- Drives the pump gear of a pool robot from a small electric motor.
- Datum: the motor's front face, on its shaft axis.
- Motor: shaft 3.175 across, plain, ending at 13. A boss 13 across stands up to 4.5. Two screw heads reach 5.4, no nearer the axis than 9.7.
- Mating gear: acetal, 71 teeth, module 0.7, 20° pressure angle, from 5.6 to 11.2; its axis is 30.8 away.
- Torque at the motor: 0.034 N m rated, 0.05 N m peak, in both directions. About 6,600 rpm.
- Dry, closed housing; no maintenance.
- 20,000 a year, fitted with a hand press.

The centre distance settles the teeth: 2 × 30.8 / 0.7 = 88 in all, less 71, leaves 17. At the peak, the tooth force is 0.05 / 0.00595 = 8.4 N, and over 5.6 mm of face the root sees about 7 MPa. Free-cutting brass is plenty. It turns and hobs fast and runs well against acetal without care.

The blank is turned and reamed in one chucking, then hobbed on its bore, so the teeth run true to the shaft. The bore is 3.15 mm, a press fit of 0.025 mm on the plain shaft. That needs no flat, key or screw. A 0.4 mm countersink at one end leads it on.

It is 7.8 mm wide. Pressed flush with the shaft's end, it starts at 5.2, clear of the boss, and overlaps the gear on both sides, so small errors in height don't matter. The teeth are thinned by 0.07 mm for backlash.

The model, in CadQuery:

```python
"""Pinion. Its countersunk end goes first onto the motor's shaft.
z = 0 is the end flush with the shaft's, 13 from the motor's front face, and z points toward the motor."""

from math import acos, cos, degrees, pi, radians, sin, tan
import cadquery as cq

MODULE = 0.7
PINION_TEETH = 17
BACKLASH = 0.07
PINION_Z = (204.2, 212)  # heights in the whole robot, where the motor's front face is at 199
PINION_BORE, PINION_LEAD = 3.15, 0.4


def polar(r, angle):
    return r * cos(radians(angle)), r * sin(radians(angle))


def teeth(count, width):
    """An involute spur wheel, 20 degrees, with the middle of one tooth on +x and its root circle inside its base circle."""
    pitch = MODULE * count / 2
    base, tip, root = pitch * cos(radians(20)), pitch + MODULE, pitch - 1.25 * MODULE
    involute = lambda r: tan(acos(base / r)) - acos(base / r)
    half = lambda r: degrees((pi * MODULE / 2 - BACKLASH) / 2 / pitch + involute(pitch) - involute(max(r, base)))
    middle = (base + tip) / 2
    profile = cq.Workplane("XY").moveTo(*polar(root, -half(root)))
    for k in range(count):
        at = lambda r, side: polar(r, k * 360 / count + side * half(r))
        if k > 0:
            profile = profile.lineTo(*at(root, -1))
        profile = (
            profile.lineTo(*at(base, -1))
            .threePointArc(at(middle, -1), at(tip, -1))
            .lineTo(*at(tip, 1))
            .threePointArc(at(middle, 1), at(base, 1))
            .lineTo(*at(root, 1))
        )
    return profile.close().extrude(width)


width = PINION_Z[1] - PINION_Z[0]
result = (
    teeth(PINION_TEETH, width)
    .faces(">Z")
    .workplane(origin=(0, 0, width))
    .cskHole(PINION_BORE, PINION_BORE + 2 * PINION_LEAD, 90)
)
```
